The display of a bench instrument needs a frame that carries it and trims its opening. All positions count from the display's centre, across and up a sloped console face.

- The console has an opening of 128 x 78 mm, and M3 threads on 143 x 80 mm.
- The display hangs behind the frame on four M3 screws at 117 x 66 mm, with their heads in front. It weighs about 110 g.
- The display's black surround, 109.4 x 68.4 mm, comes through and ends 1.5 mm in front of the console face. It should finish flush.
- The console face is 177 mm wide, and reaches 58 mm below the centre and 55 mm above.
- Fingers touch it at every test, and it is wiped clean.
- 300 are needed a year.

Flush with a surround that stands 1.5 mm out means a flat plate 1.5 mm thick. I cut it by laser from brushed 304 sheet and deburr it. Stainless steel needs no coating that fingers and wiping could wear off.

The window is 110 x 69 mm, which leaves 0.3 mm around the display. The outline, 152 x 90 mm, covers the console's opening by 12 mm at the sides and 6 mm at top and bottom. It also leaves 4.5 mm or more from the outer screws' centres to the edge, enough for their 5.6 mm heads.

All eight holes are 3.4 mm. The display's holes lie beside the window with a web of 1.8 mm, which is narrow, but the metal there carries only the display's weight and the push of a finger on its touch screen. Even 30 N on one screw, 5.5 mm inside the edge of the console's opening, gives 165 N mm. In a strip only as wide as the screw's head that is about 80 MPa, and 304 yields at about 210 MPa. The display can be built onto the plate first, and both then go in from the front.

The part in OpenSCAD (millimetres):

```openscad
// Bezel.

$fn = 96;

CLEAR = 3.4;  // M3, ISO 273 medium
SHEET = 1.5;
BEZEL = [152, 90];
BEZEL_R = 1;
WINDOW = [110, 69];
BEZEL_SCREWS = [143, 80];
DISPLAY_SCREWS = [117, 66];

module corners(size) {
    for (i = [-1, 1], j = [-1, 1])
        translate([i * size.x / 2, j * size.y / 2])
            children();
}

module bezel() {
    linear_extrude(height = SHEET)
        difference() {
            offset(r = BEZEL_R)
                square([BEZEL.x - 2 * BEZEL_R, BEZEL.y - 2 * BEZEL_R], center = true);
            square(WINDOW, center = true);
            corners(BEZEL_SCREWS) circle(d = CLEAR);
            corners(DISPLAY_SCREWS) circle(d = CLEAR);
        }
}

bezel();
```
